When a fuse blows, this piece must drop 10 mm out of its lower end and be seen from the cubicle door; until then it sits flush. Measured inward from the end face, it slides through a 10 mm hole in a 3 mm lip, then in a 12 mm bore closed by a washer at 20 mm. It must not fall out. Inside it sits a coil spring, 6.4 mm across, pushing with 6.4 N on a brass plug 6.9 mm across and 1 thick. The plug is pulled inward by a fine wire that melts when the fuse blows, and carries current for that instant. Yearly quantity: 600.

Heat and current next to a thin part rule out a soft plastic. Phenolic laminate doesn't melt and insulates, and red rod shows up without paint. It is turned from the rod and hollowed from the inner end.

The nose is 9.7 mm across for the 10 mm hole, and runs 13 mm from the flush face. There it steps up to an 11.7 mm skirt, which reaches the washer at 20 mm. So the washer sets the flush position, and the skirt lands on the lip after 13 - 3 = 10 mm. The button can't leave. A 7 mm bore takes plug and spring, and ends in a floor 1.5 mm thick, on which the plug is glued. The nose's wall is 1.35 mm, ample for 6.4 N.

The part in CadQuery (millimetres):

```python
"""Button."""

import cadquery as cq

CUP_BORE = 12
CUP_Z = 3
CUP_ROOF = 20
BUTTON_HOLE, BUTTON_BORE, BUTTON_FLOOR, BUTTON_TRAVEL, BUTTON_PLAY = 10, 7, 1.5, 10, 0.3

result = (
    cq.Workplane("XY")
    .circle((BUTTON_HOLE - BUTTON_PLAY) / 2)
    .extrude(CUP_Z + BUTTON_TRAVEL)
    # the skirt seats on the washer, and keeps it captive
    .faces(">Z")
    .workplane()
    .circle((CUP_BORE - BUTTON_PLAY) / 2)
    .extrude(CUP_ROOF - CUP_Z - BUTTON_TRAVEL)
    .faces(">Z")
    .workplane()
    .hole(BUTTON_BORE, CUP_ROOF - BUTTON_FLOOR)
)
```
